Make the fixed internal gear of a 100:1 strain wave drive, 2,000 a year, greased, for 3.5 N m at its peak. It seats on a flat face in a casing's 30 mm bore; from that face, a motor spigot closes the bore at 6.3 mm, and four M2 cap screws with heads 2 high come from that side, on a 25.6 circle at 45 degrees from a 2 mm dowel that stands 5 mm out of the seat on the same circle. Inside works a flexible cup of 200 teeth, module 0.1, 20 degrees, profile shift 2.5, 20.6 over its tips, its toothed zone starting 0.6 from the seat; the ring slides over it while it is round, and then a cam pushes it out by 0.1 at two opposite places, with no backlash allowed.

With two places of contact and 100:1, the ring needs two teeth more than the cup: 202, with the same module and shift so that the flanks close without backlash. Its tips are at 20.62, which just passes the round cup, and its roots at 20.9 leave 0.05 under the bent cup's tips.

It is 4 mm wide. With the screw heads that makes 6, and 0.3 remains to the motor. Pilot, seat face and bore are turned in one chucking from 42CrMo4, so the teeth, broached from that bore, run true to the 29.98 pilot.

Only the pilot centres the ring. The dowel therefore sits in a radial slot, 2.4 by 2.04, so it can't fight the pilot. The screws' clamping must hold the torque; if they slip, the dowel takes 3500/12.8 = 273 N. Their holes are 2.2, clear of the screws. The bore is chamfered at both ends to lead the cup's teeth in.

The model, in build123d:

```python
"""Circular spline. Its teeth are chamfered at both ends. They close on the cup's where the cam pushes it out through a ball bearing. From there toward the motor the bent cup widens a little more, which preloads them.

The pilot alone centres it; the dowel clocks it in a radial slot."""

import math
from build123d import *

EDGE, LEAD_IN = 0.2, 0.3
SLIP = 0.02
M2_CLEAR = 2.2
MODULE, PRESSURE_ANGLE, SHIFT = 0.1, 20, 2.5  # cup and ring have the same shift and no backlash
RING_TEETH = 202
CUP_TIP_D = 20.6
SPLINE_D = 30
SPLINE_W = 4
SPLINE_TIP_D, SPLINE_ROOT_D = CUP_TIP_D + SLIP, 20.9  # the ring slides over the cup while that is still round
SPLINE_SCREW_R = 12.8
SPLINE_SCREWS = 4
SPLINE_SCREW_ANGLE = 45
DOWEL_D = 2
DOWEL_SLOT_L, DOWEL_SLOT_W = 2.4, DOWEL_D + 2 * SLIP


def chamfered(corners):
    """The points (diameter, z) of a turned outline; a third number breaks that corner by so much."""
    points = []
    for before, here, after in zip([corners[-1], *corners], corners, [*corners[1:], corners[0]]):
        if len(here) == 2:
            points.append(here)
            continue
        for other in (before, after):
            dr, dz = (other[0] - here[0]) / 2, other[1] - here[1]
            share = here[2] / math.hypot(dr, dz)
            points.append((here[0] + 2 * dr * share, here[1] + dz * share))
    return points


def half_section(corners):
    """The sketch that is revolved about Z."""
    with BuildSketch(Plane.XZ) as section:
        with BuildLine():
            Polyline([(d / 2, z) for d, z in chamfered(corners)], close=True)
        make_face()
    return section.sketch


def spaced(count, first=0):
    return [first + 360 * k / count for k in range(count)]


def polar(r, angle):
    return r * math.cos(math.radians(angle)), r * math.sin(math.radians(angle))


def involute_outline(teeth, root_d, tip_d):
    """The corners of a toothed wheel, a tooth on +X. At this module a flank is straight within two microns."""
    angle = math.radians(PRESSURE_ANGLE)
    pitch_d = MODULE * teeth
    thickness = MODULE * (math.pi / 2 + 2 * SHIFT * math.tan(angle))

    def half(d):
        roll = math.acos(pitch_d * math.cos(angle) / d)
        return math.degrees(thickness / pitch_d + math.tan(angle) - angle - math.tan(roll) + roll)

    return [polar(d / 2, middle + side * half(d)) for middle in spaced(teeth) for d, side in ((root_d, -1), (tip_d, -1), (tip_d, 1), (root_d, 1))]


SPLINE_OUTLINE = involute_outline(RING_TEETH, SPLINE_TIP_D, SPLINE_ROOT_D)
SPLINE_BLANK_BORE = SPLINE_TIP_D - 0.1
SPLINE_CORNERS = [(SPLINE_BLANK_BORE, 0, LEAD_IN), (SPLINE_D - SLIP, 0, LEAD_IN), (SPLINE_D - SLIP, SPLINE_W, EDGE), (SPLINE_BLANK_BORE, SPLINE_W, LEAD_IN)]

with BuildPart() as ring:
    revolve(half_section(SPLINE_CORNERS), Axis.Z)
    with Locations((0, 0, SPLINE_W)), PolarLocations(SPLINE_SCREW_R, SPLINE_SCREWS, SPLINE_SCREW_ANGLE):
        Hole(M2_CLEAR / 2)
    with BuildSketch():
        Polygon(*SPLINE_OUTLINE, align=None)
        with Locations((SPLINE_SCREW_R, 0)):
            SlotOverall(DOWEL_SLOT_L, DOWEL_SLOT_W)
    extrude(amount=SPLINE_W, mode=Mode.SUBTRACT)

result = ring.part
```
